- Links the small cylinder that opens a jack's right-hand lock to a tee on the timing valve at the back.
- All sizes from the floor under the jack's centre: x right, y back, z up.
- Starts at (216, 36, 463), entering from +y; ends at (−68, 193, 355), entering from +x. Both are seats of twin-ferrule fittings for 6 mm tube, whose nuts cover 15 mm.
- Beside the lock, at y = 53 to 117, a fixed block reaches out to x = 212, sliding pin heads reach up to z = 457, and a fixed plate begins at z = 467.3 and reaches out to x = 214.
- The lock itself ends at y = 186. Other tubes begin at y = 201. The cover's top is at z = 474 inside.
- Up to 750 bar, little flow, outdoors.
- Yearly need: 200.

The tightest place comes first: the tube must pass over moving pin heads and under a fixed plate. Run straight back at the port's own height, it spans z = 460 to 466, which leaves 3 mm below, 1.3 mm above and 1 mm to the block beside it. Any bend there would lose that.

It turns at y = 193, the tee's plane, 4 mm behind the end of the lock. It crosses to x = −25, drops to z = 355 and turns into the tee. That makes three bends of 12 mm radius. Dropping at x = −25 leaves 16 mm of straight tube between the last bend and the tee's nut, so the ferrules seat on round tube.

The tube is seamless 316, 6 × 1.5 mm. Hoop stress at the bore is 125 MPa at 750 bar, and it needs no coating under a cover that lets damp in. Cut length is about 534 mm.

CAD program (CadQuery, mm):

```python
"""Right lock tube. The origin is its first end, which lies at (216, 36, 463) in the jack; the axes are the jack's."""

import cadquery as cq

LOCK_TRAVEL = 21
WALL_TOP = 402
SEAT_T = 30
SEAT_TOP = WALL_TOP + SEAT_T
LOCK_IN = 132
LOCK_W = 39
LOCK_BACK = LOCK_IN + LOCK_W
GUIDE_X = LOCK_BACK + LOCK_TRAVEL
RELEASE_BODY = (50.5, 52, 40)
RELEASE_PORT_X, RELEASE_PORT_Z = (24, 41.5), 31  # rod side and cap side
STRIKER_X = -60
TUBE_D, TUBE_WALL, TUBE_R = 6, 1.5, 12
FITTING_SEAT = 10
TEE_H = 17
LOCK_TUBE_Y = 193  # plane of the tube
LOCK_TUBE_X = (-25, -118)  # right and left
TIMING_BODY, TIMING_Z, TIMING_AXIS = (48, 36, 90), 248, (28, 19)
TIMING_PORT_X = 10
TIMING_X = STRIKER_X - TIMING_AXIS[0]
TIMING_TOP = TIMING_Z + TIMING_BODY[2]
RELEASE_TUBE_X, RELEASE_TUBE_Z = [GUIDE_X + x for x in RELEASE_PORT_X], SEAT_TOP + RELEASE_PORT_Z
TEE_X, TEE_Z = TIMING_X + TIMING_PORT_X, TIMING_TOP + TEE_H


def lock_tube_way(side, port_x, y, x, z, end):
    """From a release cylinder to the back, across, down to the level z, and along it to its end."""
    return [
        (side * port_x, RELEASE_BODY[1] / 2 + FITTING_SEAT, RELEASE_TUBE_Z),
        (side * port_x, y, RELEASE_TUBE_Z),
        (x, y, RELEASE_TUBE_Z),
        (x, y, z),
        (end, y, z),
    ]


# the corners of the tube's centre line
tube = lock_tube_way(1, RELEASE_TUBE_X[0], LOCK_TUBE_Y, LOCK_TUBE_X[0], TEE_Z, TEE_X + FITTING_SEAT)
corners = [cq.Vector(*p) - cq.Vector(*tube[0]) for p in tube]
way = cq.Wire.makePolygon(corners).fillet(TUBE_R)

result = (
    cq.Workplane("XZ")
    .circle(TUBE_D / 2)
    .circle(TUBE_D / 2 - TUBE_WALL)
    .sweep(cq.Workplane(obj=way))
)
```
